- Cross-member at the back of a cleaning robot. It carries the suction fan and holds the edges of five covers.
- Datum: x from the centre plane, y rearward, z above the floor, in mm.
- Two 20 x 20 posts at x ±195 have their rear faces at y 225, with M5 slot nuts at z 451.
- The fan, 1.4 kg, hangs from three M4 rubber mounts whose tops are at z 430. They lie on a 72 circle round x 55, y 257, at 0, 150 and 210°. Its body is 100 across, with its top at z 420. Its 38 mm inlet points up through the part and must be free to shake.
- At x ±256, z 451: a grommet for the side cover's 8 mm ball stud at y 250 (12 mm hole, 3 mm sheet, 50 N pull), and an M5 screw for the side panel at y 224.
- Rear door, at y 312: M5 screws at x ±100, z 412.
- Damp air.
- Needed: 1,000 a year.

The stud grommets settle the thickness: they are made for 3 mm sheet. The loads are small, so 5052 aluminium will do, laser cut and bent, and it needs no paint in damp air.

The sheet lies level at z 430, on top of the fan mounts. Post and side fixings are 21 mm above its underside, so those flanges turn up. The door's screws are 18 mm below, so the rear flange turns down. All flanges are 32 mm high.

The side panels' screws lie beside the posts. The sheet therefore sends an ear forward outside each post, starting at x 214, 9 mm clear of the post's side.

Door and side-panel screws are driven from outside, where no hand reaches a nut behind, so their holes take self-clinching M5 nuts. The fan's inlet gets a 48 mm hole, 5 mm of room all round. The fan's body has less: its back is at y 307, 2 mm from the rear flange's inner face. That is enough for its tremble on the rubber mounts, but a hard knock can make it touch.

The inlet's hole reaches forward to y 233. A straight front edge at y 231 would leave a strip only 2 mm wide there, narrower than the sheet is thick and easily bent. From x 20 to x 90, above the fan's body, that edge therefore comes forward to y 223, which makes the strip 10 mm wide.

The model, in build123d:

```python
"""Fan carrier. z = 0 is the underside of its sheet, 430 above the floor."""

from math import cos, radians, sin
from build123d import *

SIDES = (1, -1)  # left, right
LEFT = (1, 0, 0)
BACK = (0, 1, 0)
UP = (0, 0, 1)
CLEAR = {3: 3.4, 4: 4.5, 5: 5.5, 6: 6.6, 8: 9}  # ISO 273 clearance holes
CLINCH = {4: (5.4, 7.9, 2), 5: (6.4, 8.7, 2)}  # self-clinching nuts: shank, body, height
STUD_HOLE = 12
DOOR_SCREW_X = 100
SHEET_T = 3
BASE_TAIL = 312
REAR_POST = (195, 215)
PROFILE = 20
FLANGE = 32
FLANGE_HOLE = 21
REAR_CARRIERS = ((430, 256), (720, 236))  # height, half width
REAR_TAB_Y = 250
LOCK_TAB_Y = (110, 224)
SUCTION_D = 38
OUTLET_X = 55
FAN_Y = 257
FAN_PCD = 72
FAN_ANGLES = (0, 150, 210)
INLET_LIP = [(20, 232), (20, 223, 5), (90, 223, 5), (90, 232)]  # widens the strip in front of the inlet's hole, which starts at y 233


def both(points):
    """The points, and their mirror images on the right side."""
    return [(s * p[0], *p[1:]) for s in SIDES for p in points]


def symmetric(half):
    """A closed outline from its left half."""
    return half + [(-c[0], *c[1:]) for c in reversed(half)]


def polar(radius, angle):
    return radius * cos(radians(angle)), radius * sin(radians(angle))


def outline(points, grow=0):
    """A face through corners (u, v) or (u, v, radius)."""
    area = sum(a[0] * b[1] - a[1] * b[0] for a, b in zip(points, points[1:] + points[:1]))
    with BuildSketch() as sketch:
        Polygon(*[c[:2] for c in points][:: 1 if area > 0 else -1], align=None)
        for u, v, radius in (c for c in points if len(c) == 3):
            fillet(sketch.vertices().sort_by_distance((u, v, 0))[0], radius)
        if grow:
            offset(amount=grow, kind=Kind.INTERSECTION)
    return sketch.face()


def prism(face, plane, start, end):
    """A sketch drawn out along a plane's normal, from start to end."""
    return Solid.extrude(plane.offset(start) * face, plane.z_dir * (end - start))


def rod(at, way, d, length, d_end=None):
    """A cylinder, or a cone that ends at d_end."""
    plane = Plane(at, z_dir=way)
    return Solid.make_cone(d / 2, d_end / 2, length, plane) if d_end else Solid.make_cylinder(d / 2, length, plane)


def holes(points, d, way=UP, depth=20):
    """Holes that reach half their depth to each side of the points."""
    return [rod(Vector(p) - Vector(way) * depth / 2, way, d, depth) for p in points]


def flange(a, b, t, height, way=1):
    """A flange bent up (way 1) or down from the edge a to b of a sheet on z = 0, which lies left of that edge. The inside radius is t."""
    section = [(-1, 0), (2 * t, 0, 2 * t), (2 * t, height), (t, height), (t, t, t), (-1, t)]
    edge = Vector(b) - Vector(a)
    plane = Plane(b, x_dir=edge.cross(Vector(UP)), z_dir=-edge)
    return prism(outline([(c[0], c[1] if way > 0 else t - c[1], *c[2:]) for c in section]), plane, 0, edge.length)


def side_flanges(half, ys, t, height, way=1):
    """A flange on each side, with their outer faces at half."""
    return [flange(*[(s * (half - 2 * t), y) for y in ys[::s]], t, height, way) for s in SIDES]


def end_flange(y, xs, t, height, way, facing):
    """A flange whose outer face lies at y and looks back (facing 1) or forward."""
    return flange(*[(x, y - facing * 2 * t) for x in sorted(xs)[::-facing]], t, height, way)


def cut(*shapes):
    """Takes the shapes away from the part that is being built."""
    add(list(shapes), mode=Mode.SUBTRACT)


REAR_CARRIER_Y = REAR_POST[1] + PROFILE / 2
FAN_MOUNT_PLACES = [(OUTLET_X + x, FAN_Y + y) for x, y in (polar(FAN_PCD / 2, a) for a in FAN_ANGLES)]


def rear_carrier(half, tab_holes, sizes=(STUD_HOLE, STUD_HOLE)):
    """A bracket behind the rear posts, with tabs for the side covers and a flange for the rear door."""
    t, z, start = SHEET_T, SHEET_T - FLANGE_HOLE, min(REAR_POST[1], tab_holes[0] - 13)
    with BuildPart() as part:
        extrude(outline(symmetric([(214, REAR_CARRIER_Y + 2 * t, 2), (214, start, 3), (half - 2 * t, start), (half - 2 * t, tab_holes[-1] + 13), (150, BASE_TAIL - 2 * t, 30)])), t)
        add([end_flange(REAR_CARRIER_Y, (x - 14, x + 14), t, FLANGE, 1, -1) for x, _ in both([REAR_POST])])
        add([*side_flanges(half, (tab_holes[0] - 12, tab_holes[-1] + 12), t, FLANGE), end_flange(BASE_TAIL, (-120, 120), t, FLANGE, -1, 1)])
        cut(
            *holes([(OUTLET_X, FAN_Y)], SUCTION_D + 10),
            *holes(both([(REAR_POST[0], REAR_CARRIER_Y, FLANGE_HOLE)]), CLEAR[5], BACK),
            *[hole for y, d in zip(tab_holes, sizes) for hole in holes(both([(half, y, FLANGE_HOLE)]), d, LEFT)],
            *holes(both([(DOOR_SCREW_X, BASE_TAIL, z)]), CLINCH[5][0], BACK),
        )
    return part.part


with BuildPart() as part:
    add(rear_carrier(REAR_CARRIERS[0][1], [LOCK_TAB_Y[1], REAR_TAB_Y], (CLINCH[5][0], STUD_HOLE)))
    add(prism(outline(INLET_LIP), Plane.XY, 0, SHEET_T))
    cut(*holes(FAN_MOUNT_PLACES, CLEAR[4]))

result = part.part
```
